The wrist of a seabed arm has two upright cheeks, each 8 mm thick with 108 mm between them, and only one of them carries the hand. This part closes their front edges and makes them share the load, 50 N in the gripper. Heights are from the wrist's pitch axis. The edges run from 11 mm above it to 64 mm below. Each has five M4 threads in its middle, from 3 mm above the axis down to 53 mm below, 14 mm apart. Two stiffening gussets behind it have M4 threads at ±25 and ±40 mm from the centre, 3 mm above the axis. A cable housing hangs behind it on four more at the same spacing, 53 mm below. It works in sea water; two a year are wanted.

The plate must hold two cheeks parallel, and a solid rectangle does that best, since any window would soften it in shear. It covers both cheeks' edges: 124 mm wide and 75 mm high.

If half the payload crosses to the far cheek, it bends the plate with 25 N × 108 mm = 2.7 N m. The upright plate takes this on edge, with 8 x 75² / 6 = 7500 mm³, and that is 0.36 MPa. When the wrist pitches until the plate lies flat, only 75 x 8² / 6 = 800 mm³ resist, and it is 3.4 MPa. Strength would allow a thinner plate, but 8 mm matches the cheeks and gives the row of screws a stiff strip to clamp.

It is milled from 6061, with the corners rounded by 2 mm. Eighteen plain 4.5 mm holes take the M4 screws: ten for the cheeks, four for the gussets and four for the cable housing. All go in from the front, and tumbling then breaks the edges.

The model, in CadQuery:

```python
"""Wrist front."""

import cadquery as cq

SMALL = dict(length=105)
STAND_OFF = 1.5
SMALL["half"] = SMALL["length"] / 2 + STAND_OFF  # from the can's middle to each cheek
WRIST_CHEEK = dict(t=8, top=-11, low=64, cap=8, pitch=14, middle_row=25)
WRIST_GUSSET = dict(screws=(25, 40))  # behind the front plate's corners, clear of the roll joint
CLEAR = {4: 4.5}

WRIST_ROWS = [WRIST_CHEEK["middle_row"] + k * WRIST_CHEEK["pitch"] for k in range(-2, 3)]
WRIST_FRONT_SCREWS = [(s * (SMALL["half"] + WRIST_CHEEK["t"] / 2), -y) for s in (-1, 1) for y in WRIST_ROWS]
GUSSET_SCREWS, HOUSING_SCREWS = (
    [(s * x, -y) for s in (-1, 1) for x in WRIST_GUSSET["screws"]] for y in (WRIST_ROWS[0], WRIST_ROWS[-1])
)

c = WRIST_CHEEK
plate = (
    cq.Workplane("XY")
    .center(0, -(c["top"] + c["low"]) / 2)
    .rect(2 * (SMALL["half"] + c["t"]), c["low"] - c["top"])
    .extrude(c["cap"])
    .edges("|Z")
    .fillet(2)
    .faces(">Z")
    .workplane(origin=(0, 0, c["cap"]))
    .pushPoints(WRIST_FRONT_SCREWS + GUSSET_SCREWS + HOUSING_SCREWS)
    .hole(CLEAR[4])
)

result = plate
```
